- Needed: 1,200 a year, four per tracked robot.
- Job: hold one end of a track's drive axle and keep mud out of the gear housing. One design serves both ends.
- It sits on a flat face with a 50 mm hole, in a 6 mm wall at one end and a 3 mm web at the other. Each has four M5 threads on a 65 mm circle. That face is the datum; outward is positive.
- At the web, the flat seat is 78 mm across, between ribs.
- Axle: 20 mm, with a 6004 bearing (20 × 42 × 12) pressed on it, lying from -4 to +8. The axle needs 0.25 mm of end play at each end.
- Seal to fit: 20 × 35 × 7.
- A wheel turns at +20.
- Radial load: about 2 kN at peak torque.

The axle's bearings are pressed on the axle, so they must slide in their carriers, or heat and tolerances would load them endwise. The 42 mm seat is therefore a sliding fit, and its floor lies at 8.25 mm: 0.25 mm beyond the bearing.

I turn the part from 6061 bar. Bearing seat and 49.96 mm pilot come from one chucking, which keeps the axle in line with the hole in the wall. The pilot is 4 mm long and reaches through the thin web as well as into the wall.

A 74 mm flange, 5 mm thick, fits inside the 78 mm seat and takes the four M5 screws. The nose holds the seal behind a 1.75 mm lip and ends at 17 mm, 3 mm short of the wheel. Under 2 kN the seat bears 2000 / (42 × 12) = 4 MPa, so aluminium needs no steel liner.

CAD program (CadQuery, mm):

```python
"""Bearing carrier."""

import cadquery as cq

CARRIER_PCD = 65
AXLE_FLOAT = 0.25
CLEAR = {2: 2.4, 3: 3.4, 4: 4.5, 5: 5.5, 6: 6.6, 8: 9}


def make_bearing_carrier():
    """Takes a 6004 bearing, which slides in its H7 seat, and a 20 x 35 x 7 seal; z = 0 is the face that it is screwed to"""
    seat, floor = 21, 8 + AXLE_FLOAT
    outline = [
        (seat, -4 + 0.5), (seat + 0.5, -4),
        (24.98 - 0.5, -4), (24.98, -4 + 0.5),
        (24.98, 0),
        (37, 0),
        (37, 5 - 0.3), (37 - 0.3, 5),
        (25, 5),
        (25, 17 - 1), (25 - 1, 17),
        (17.5 + 0.5, 17), (17.5, 17 - 0.5),
        (17.5, 10),
        (16, 10),
        (16, floor),
        (seat, floor),
    ]
    return (
        cq.Workplane("XZ")
        .polyline(outline)
        .close()
        .revolve(360, (0, 0, 0), (0, 1, 0))
        .copyWorkplane(cq.Workplane("XY", origin=(0, 0, 5)))
        .polarArray(CARRIER_PCD / 2, 45, 360, 4)
        .hole(CLEAR[5], 5)
    )


result = make_bearing_carrier()
```
